When a robot's base joint overruns its travel, a steel slider is driven along a circular race and must be brought to rest. This part lies in the race and absorbs the blow.

- Race, measured from the joint axis: outer wall at radius 87 mm, a reducer flange inside at radius 71 mm.
- The slider's face and a cast lug stand 70° apart; the part lies between them. The race's outer corners have a 5.5 mm radius.
- A steel dog on the turning side passes 18 mm above the race floor and must not touch the part in normal work. In a blow it stays behind the slider's face; over the squeezed part lies the turning side's underside, 25 mm above the race floor.
- One blow: 300 J, with about 15 kN at most on the lug. The part may be scrapped afterwards.
- Two per robot, one for each direction: 3,000 a year.

A blow of 300 J at no more than 15 kN needs at least 20 mm of stroke, and more in practice because the force builds up gradually. That calls for a long, tough block, so I use urethane of 70 Shore D and fill the whole 70° of race: about 98 mm along the middle. I expect some 35 mm of shortening, to be proved by a crash test.

The section is 13.9 mm wide and 16 mm high, so 15 kN gives 15,000/222 = 67 MPa. The outside lies 0.1 mm from the race wall, which stops the curved block from bowing outward. Urethane keeps its volume, so at 35 mm of shortening the section grows to 222 × 98/63 = 345 mm². The 2 mm to the reducer flange inside take only a small part of this. Across the full 16 mm from flange to wall the block swells to about 22 mm high on average, which still fits under the turning side at 25 mm. The height leaves 2 mm under the passing dog. The outer corners have a 6 mm radius, so they clear those of the race.

The shape is a plain flat profile, so it is routed from 16 mm sheet and needs no mould.

The model, in FreeCAD:

```python
"""J1 pad."""

import math
import FreeCAD as App
import Part
from FreeCAD import Vector


def arcs(circles):
    """Start, middle and end of the outline's arc on each circle."""
    normals = [math.atan2(b[1] - a[1], b[0] - a[0]) - math.acos((a[2] - b[2]) / math.dist(a[:2], b[:2])) for a, b in zip(circles, [*circles[1:], circles[0]])]
    found = []
    for k, (u, v, r) in enumerate(circles):
        sweep = (normals[k] - normals[k - 1]) % math.copysign(math.tau, r)
        turns = [normals[k - 1] + sweep * part for part in (0, 0.5, 1)]
        found.append([Vector(u + r * math.cos(t), v + r * math.sin(t), 0) for t in turns])
    return found


def outline(circles):
    bows, edges = arcs(circles), []
    for bow, following in zip(bows, [*bows[1:], bows[0]]):
        edges += [Part.Arc(*bow).toShape(), Part.LineSegment(bow[2], following[0]).toShape()]
    return Part.Wire(edges)


def toward(centre, distance, degrees):
    return (centre[0] + distance * math.cos(math.radians(degrees)), centre[1] + distance * math.sin(math.radians(degrees)))


def sector(inner, outer, half, corner=1, inner_corner=1):
    """The circles of a piece of a ring that reaches half degrees to each side of the x axis."""
    def end(radius, r, s):
        return (*toward((0, 0), radius, s * (half - math.degrees(math.asin(r / radius)))), r)

    far, near = outer - corner + 0.002, inner + inner_corner + 0.002  # a short tangent joins two arcs
    return [end(far, corner, -1), (0, 0, outer), end(far, corner, 1), end(near, inner_corner, 1), (0, 0, -inner), end(near, inner_corner, -1)]


PAD_HALF = 35
RACE_R = 87
RACE_CORNER = 5.5
J1_PAD, J1_PAD_HIGH = sector(73, RACE_R - 0.1, PAD_HALF, RACE_CORNER + 0.5), 16

result = Part.Face(outline(J1_PAD)).extrude(Vector(0, 0, J1_PAD_HIGH))
Part.show(result)
```
